Edge the sandwich panel of an outside baggage door, so that its raw edge is closed and its seal has a surface to land on. Depths count back from the panel's front face, x from its middle.

- Panel: 612.8 × 358.8 mm, corners R72.4, 19 mm thick, bedded in sealant.
- Surrounding frame: 628 × 374 mm inside, corners R80. A folded hinge fills 5.6 mm of the gap at the top.
- Hinge rivets, 3.2 mm, enter the top edge at x = ±15, ±115 and ±215, 11.8 mm back. Together they carry up to 200 N.
- Seal: a soft bulb 8 mm wide. Its centre line runs 606.6 × 352.6 mm, and its free crown is 18.3 mm back. Squeeze it by 2 to 3.2 mm, and don't cut it in closing.
- Rain, sun and road spray.
- Yearly need: 20,000.

One profile can do the edging, carry the hinge and press the seal: a channel extruded in 6063 aluminium, bent soft, drilled, aged to T6 and powder coated.

Its 1.5 mm walls stand 19.4 mm apart, which leaves 0.2 mm of sealant on each face of the panel. The rear face comes 20.7 mm back and squeezes the bulb by 2.4 mm. The bulb's crown meets it 3.6 mm inside the end of its flat, and the outer corners are R1.5 so that they don't cut the seal.

The face is 16.5 mm wide and bends at a mean radius of 66 mm, four times its depth. Outside it measures 616.8 × 362.8 mm, which leaves the 5.6 mm gap. The ring has two butt seams, at top and bottom centre, and rivets at ±15 mm stand on both sides of each.

With the top seam alone, the ring can't be put round the panel. Its lips stand 583.8 mm apart and the panel is 612.8 mm wide, so each side would have to spring out by 14.5 mm. Aged to T6, the channel yields at 0.31% strain, 11 mm from its neutral axis, when the sides have moved only about 6 mm at the lower corners. The bottom seam makes two halves of it, which slide on from left and right. The model below is the right half, and the left is its mirror image. The channel is the same front and back, so both are bent alike and only their holes are drilled to hand. Each year takes 20,000 of either hand. The splice's designer, whose aluminium plate of 44 × 12 × 1.2 mm lies inside the top seam, is asked for a second one inside the bottom seam. A 3.2 × 8 mm closed-end blind rivet at x = ±15 mm holds each half to it. The plate is slipped into one half while the two are still 50 mm apart. For the plate and the rivets' tails, the panel's designer is asked to clear the foam at the bottom edge 6.5 mm deep, from x = -50 to 50 mm.

The part in CadQuery (millimetres):

```python
"""Trim, right half. An extruded channel, bent to half a ring; the left half is its mirror image, and they meet at top and bottom centre.

Seen from outside, x runs to the right, y up and z out of the wall, whose face is z = 0. The panel's front face is at z = 4.8, and its middle at x = y = 0.
"""

import cadquery as cq

CUTOUT_W, CUTOUT_H, CUTOUT_FIT = 635, 381, 2  # standard 25 x 15 in cut-out in the vehicle's wall, and the frame's play in it on each side
CUTOUT_R = 83.5
CORNER_X, CORNER_Y = CUTOUT_W / 2 - CUTOUT_R, CUTOUT_H / 2 - CUTOUT_R
WALL, EDGE_R, SEALANT = 1.5, 0.4, 0.2  # extrusions: wall, corner radius, bond line
SEAM = 0.4  # each seam is filled with sealant, which isn't drawn
WEB_R = CUTOUT_R - CUTOUT_FIT
SILL_R = WEB_R - WALL
FACE_Z, TRIM_FACE = 6.5, 16.5
SKIN_T, CORE_T = 0.5, 18  # 3/4 in sandwich panel
PANEL_T = CORE_T + 2 * SKIN_T
PANEL_Z = FACE_Z - WALL - SEALANT
CURL_R = 1.6
LEAF_T = 1.2
GAP = 2 * (CURL_R + LEAF_T)  # the folded hinge sets the gap all round
TRIM_R = SILL_R - GAP
RIVET_HOLE = 3.4
RIVET_Z = -7
HOLE_DEPTH = 3
SEAM_RIVETS, OUTER_RIVETS = (15,), (115, 215)  # in the right half
TRIM_RIVETS = SEAM_RIVETS + OUTER_RIVETS


def trim_section():
    depth = PANEL_T + 2 * SEALANT
    tip, inner = TRIM_R - TRIM_FACE, TRIM_R - WALL
    bottom = PANEL_Z - PANEL_T / 2 - depth / 2
    top = bottom + depth
    return (
        cq.Sketch()
        .polygon([
            (tip, bottom - WALL),
            (TRIM_R, bottom - WALL),
            (TRIM_R, top + WALL),
            (tip, top + WALL),
            (tip, top),
            (inner, top),
            (inner, bottom),
            (tip, bottom),
            (tip, bottom - WALL),
        ])
        .vertices("not >X")
        .fillet(EDGE_R)
        .reset()
        .vertices(">X")
        .fillet(WALL)
        .reset()
    )


section = trim_section()

x, y = CORNER_X + WEB_R, CORNER_Y + WEB_R
start = SEAM / 2
path = (
    cq.Workplane("XY")
    .moveTo(start, y)
    .lineTo(CORNER_X, y)
    .tangentArcPoint((x, CORNER_Y), relative=False)
    .lineTo(x, -CORNER_Y)
    .tangentArcPoint((CORNER_X, -y), relative=False)
    .lineTo(start, -y)
    .wire()
)
half = cq.Workplane("YZ", origin=(start, CORNER_Y, 0)).placeSketch(section).sweep(path)

holes = (
    cq.Workplane("XZ", origin=(0, CORNER_Y + TRIM_R, RIVET_Z))
    .pushPoints([(rivet_x, 0) for rivet_x in TRIM_RIVETS])
    .circle(RIVET_HOLE / 2)
    .extrude(HOLE_DEPTH)
)

# A splice plate is riveted inside the bottom seam too
bottom_holes = (
    cq.Workplane("XZ", origin=(0, -CORNER_Y - TRIM_R, RIVET_Z))
    .pushPoints([(rivet_x, 0) for rivet_x in SEAM_RIVETS])
    .circle(RIVET_HOLE / 2)
    .extrude(-HOLE_DEPTH)
)

result = half.cut(holes).cut(bottom_holes)
```
